- Ends the right inner wing of an aircraft, where the outer panel slides on and is locked from below.
- Datum: trailing edge on the chord line, at the joint's face; x forward, z up, y inward.
- Section: chord 303, skins 0.9 thick, glue line 0.08. The foam core starts at y 12; from x 209 to 285 it is cut away as far as y 67, up to 24 above the wing's underside.
- Inner spar: 24 mm tube at x 172, z 16.5; it slides in this rib as the skins grow.
- The outer panel brings a 19.9 mm spar, which slides into the inner one's 20 bore; a 6 mm pin at x 258, z 13; a tongue 14 wide, 8 thick and 17 long at x 238, z 2 to 10, with an M4 thread at y 10; and a plug at x 125, z 11.
- The plug's socket floats in a rubber collar, 19 × 10 × 8.
- Loads: 2 N m of twist; 80 N pulling the panel off.
- 120 a year, outdoors.

Five things meet at this face, so I print the rib in PA12 with all their seats in one piece and one relation to each other.

A 2.5 mm web closes the wing, and a flange 12 mm deep and 1.3 mm thick gives the skins something to bond to. The spar's boss has a 24.2 bore, so the tube can slide.

Spar and pin both locate the panel. The pin's hole is therefore 6.2 high but 0.8 longer fore and aft: it holds the angle and forgives an error in their spacing. The twist puts 2 / 0.086 = 23 N on the pin.

The tongue enters a pocket 14.4 × 8.3. A screw from below, with its head sunk in an 8.5 bore, pulls the tongue onto 4 mm of nylon and stops it sliding out. The socket's collar has its own frame, 9 mm deep.

The part in CadQuery (millimetres):

```python
"""Joint rib right. Here y is counted from the aircraft's middle: the joint's face lies at y = -572."""

import math
import cadquery as cq

BOND = 0.08
JOINT = 572
PLAN = [(0, 321, 47), (286, 312, 44.5), (572, 303, 42), (700, 298, 41), (800, 289, 40), (900, 277, 38.3),
        (1000, 260, 36), (1100, 239, 33), (1197, 212, 29.3), (1275, 186, 25.6)]  # y, chord, height
SKIN, CREST, WEDGE, BACK_SLOPE, BELLY_SLOPE = 0.9, 0.3, 80, 0.232, 0.03
TENON = 12
SPAR_X = 172
SPAR_Z = 16.5
CENTRE_SPAR_D = 24
LEAD_WAY = (125, 11)
INCIDENCE_PIN, LATCH_X, LATCH_IN = (258, 13), 238, 10
PLUG_COLLAR = (19, 10, 8)  # the rubber collar in which the panel plug's socket floats


def steps(a, b, count):
    return [a + (b - a) * k / count for k in range(count + 1)]


def between(rows, at):
    """The row at `at`, on curves that pass through the given rows and never overshoot them."""
    k = min(max(sum(r[0] <= at for r in rows) - 1, 0), len(rows) - 2)

    def slope(i, c):
        p, q = ((rows[j + 1][c] - rows[j][c]) / (rows[j + 1][0] - rows[j][0]) for j in (max(i - 1, 0), min(i, len(rows) - 2)))
        return 2 * p * q / (p + q) if p * q > 0 else 0
    h = rows[k + 1][0] - rows[k][0]
    return [blend(rows[k][c], h * slope(k, c), rows[k + 1][c], h * slope(k + 1, c), (at - rows[k][0]) / h) for c in range(1, len(rows[0]))]


def blend(a, rise_a, b, rise_b, t):
    return (1 + 2 * t) * (1 - t) ** 2 * a + t * (1 - t) ** 2 * rise_a + t * t * (3 - 2 * t) * b + t * t * (t - 1) * rise_b


def outline(a, b, y):
    """A closed wire at y: out along the points a, and back along the points b."""
    return (
        cq.Workplane("XZ", origin=(0, y, 0))
        .spline(a, parameters=list(range(len(a))))
        .lineTo(*b[-1])
        .spline(b[::-1], parameters=list(range(len(b))))
        .close()
        .val()
    )


def foil_z(x, chord, high, side):
    """Height of the upper (1) or lower (-1) surface: round nose, straight back, flat underside."""
    back, crest, wedge = max(chord - x, 0), chord * (1 - CREST), min(WEDGE, 0.38 * chord)
    if side < 0:
        return -(SKIN + BELLY_SLOPE * min(1, 0.4 + high / 45) * x) * (1 - math.exp(-back / 14)) ** 0.5
    slope = min(BACK_SLOPE, 1.2 * high / crest)
    if x <= wedge:
        return SKIN + slope * x
    if x <= crest:
        return blend(SKIN + slope * wedge, slope * (crest - wedge), high, 0, (x - wedge) / (crest - wedge))
    round_nose = (1 - (1 - back / (chord - crest)) ** 2) ** 0.5
    return high * round_nose * (0.75 + 0.25 * round_nose)


def foil(chord, high, side, aft=0.0, inset=0.0):
    """Points (x, z) from the leading edge to x = aft, `inset` under the surface."""
    points = [(chord - inset, 0)]
    for s in steps(0, 1, 22)[1:]:
        x = chord - (chord - aft) * s * s
        z = foil_z(x, chord, high, side)
        slope = math.atan2(abs(z) - abs(foil_z(x + 0.01, chord, high, side)), 0.01)
        points.append((x - inset * math.sin(slope), z - side * inset * math.cos(slope)) if s < 1 else (x, z - side * inset / math.cos(slope)))
    return points


def wing_section(y, aft=0.0, inset=0.0):
    chord, high = between(PLAN, y)
    return outline(foil(chord, high, 1, aft, inset), foil(chord, high, -1, aft, inset), y)


def wing_body(y0, y1, aft=0.0, inset=0.0):
    return cq.Workplane(obj=cq.Solid.makeLoft([wing_section(y, aft, inset) for y in (y0, y1)]))


def room_section(y, aft, wall):
    """The hollow of a printed wing piece, with a blunt nose."""
    chord, high = between(PLAN, y)
    roof = foil(chord, high, 1, aft, wall)[3:]
    return outline(roof, [(x, foil_z(x, chord, high, -1) + wall) for x, _ in roof], y)


def wing_room(y0, y1, aft, wall):
    return cq.Workplane(obj=cq.Solid.makeLoft([room_section(y, aft, wall) for y in (y0, y1)]))


def joint_rib(aft, spar_d):
    """A flanged rib at the panel joint, inboard of it"""
    far = JOINT - TENON
    face = cq.Workplane("XZ", origin=(0, JOINT, 0))  # extrudes inboard
    width, height, _ = PLUG_COLLAR
    return (
        wing_body(far, JOINT, aft, SKIN + BOND)
        .cut(wing_room(far - 1, JOINT - 2.5, aft + 14, SKIN + 1.4))
        .union(face.moveTo(SPAR_X, SPAR_Z).circle(spar_d / 2 + 2).extrude(TENON))
        .union(face.moveTo(*INCIDENCE_PIN).circle(11 / 2).extrude(TENON))
        .union(face.moveTo(*LEAD_WAY).rect(width + 4, height + 4).extrude(9))
        .cut(face.moveTo(SPAR_X, SPAR_Z).circle(spar_d / 2 + 0.1).extrude(TENON))
        # 0.8 longer in x, for the second of two pins
        .cut(face.moveTo(*INCIDENCE_PIN).slot2D(6.2 + 0.8, 6.2).extrude(TENON))
        .cut(face.moveTo(*LEAD_WAY).rect(width + 0.2, height + 0.2).extrude(12))
    )


def make_joint_rib_left():
    y = JOINT - LATCH_IN

    def latch(z):
        return cq.Workplane("XY", origin=(LATCH_X, y, z))

    return (
        joint_rib(14, CENTRE_SPAR_D)
        .union(latch(-6.4).rect(18, 18).extrude(13 + 6.4))
        .cut(latch(2).rect(14.4, 20).extrude(10.3 - 2))
        .cut(latch(-10).circle(4.5 / 2).extrude(24))
        .cut(latch(-10).circle(8.5 / 2).extrude(8))
    )


left = make_joint_rib_left()

result = left.mirror("XZ")
```
